- Seals a flat lead where it leaves a servo's case, and keeps a pull or a sharp bend off its wires.
- Datum: outer face of the end wall, on the lead's centre line, x outwards.
- Port: round-ended, 5.8 wide and 2.9 high, through 2.2 mm of aluminium. The wall's inner face is a hollow cylinder of radius 8.05 about an upright axis at x -10.25.
- A groove 1 mm wide and 0.3 deep crosses the wall's outer face, its middle 0.85 above the centre line.
- Lead: three cores of 1.3 mm at a pitch of 1.35, joined by a 0.5 web. It is threaded after this part is in place.
- Fitted from outside by hand, on wet sealant.
- Must keep out water at a depth of 1 m, with mud and grease about.
- 5,000 a year.

The groove in the wall passes under any outside flange, so the seal has to be made inside the port. I make the neck 0.35 larger than the port both ways. With the lead in place, that squeezes the rubber between them by up to 18%.

Nitrile stands grease and is soft enough to be pinched flat and pushed through. Behind the wall a flange stands 0.5 proud all round. Its front follows the curved inner face, and its nose tapers over 0.9 to start it in the port. Once the lead fills the middle, the flange can no longer fold, so it is locked.

Outside, a boot 5.5 long narrows from 8 x 4 to 6.2 x 2.7, so the lead bends gradually. The way through it follows the three cores and their web. It is pressed in a two-part mould that opens on the lead's plane, with a blade core for that way.

The part in CadQuery (millimetres):

```python
"""Grommet. Along +x from the outer face of the end wall."""

import cadquery as cq

CASE_L = 40
MOUTH_SPAN = 19.5
BAY_W = 16.1
PORT_W, PORT_H = 5.8, 2.9
CORE_D, CORE_PITCH, RIBBON_WEB = 1.3, 1.35, 0.5  # 22 AWG
BOOT_L, BOOT_ROOT, BOOT_TIP, BOOT_R = 5.5, (8, 4), (6.2, 2.7), 0.5
BEAD_T, BEAD_H, BEAD_TAPER = 2.2, 0.5, 0.9  # a flange all round behind the wall, tapered to go in; the lead locks it there
NECK_SQUEEZE = 0.35  # 18 % of the rubber between port and lead


def ribbon_section():
    return (
        cq.Sketch()
        .rarray(CORE_PITCH, 1, 3, 1)
        .circle(CORE_D / 2)
        .reset()
        .rect(2 * CORE_PITCH, RIBBON_WEB)
        .clean()
    )


wall = CASE_L / 2 - MOUTH_SPAN / 2
nose = BAY_W / 2 - wall - BEAD_T

# Flange and neck
flange = (
    cq.Workplane("YZ", origin=(nose, 0, 0))
    .slot2D(PORT_W, PORT_H)
    .workplane(offset=BEAD_TAPER)
    .slot2D(PORT_W + 2 * BEAD_H, PORT_H + 2 * BEAD_H)
    .workplane(offset=-(nose + BEAD_TAPER))
    .slot2D(PORT_W + 2 * BEAD_H, PORT_H + 2 * BEAD_H)
    .loft(ruled=True)
    .intersect(cq.Workplane("XY", origin=(-wall, 0, 0)).cylinder(2 * PORT_H, BAY_W / 2))
)
neck = (
    cq.Workplane("YZ")
    .slot2D(PORT_W + NECK_SQUEEZE, PORT_H + NECK_SQUEEZE)
    .extrude(nose + BEAD_TAPER)
)

# Boot
root = cq.Sketch().rect(*BOOT_ROOT).vertices().fillet(BOOT_R)
tip = cq.Sketch().rect(*BOOT_TIP).vertices().fillet(BOOT_R)
boot = (
    cq.Workplane("YZ")
    .placeSketch(root, tip.moved(cq.Location(cq.Vector(0, 0, BOOT_L))))
    .loft(ruled=True)
)

ribbon = cq.Workplane("YZ").placeSketch(ribbon_section()).extrude(wall, both=True)

result = flange.union(neck).union(boot).cut(ribbon)
```
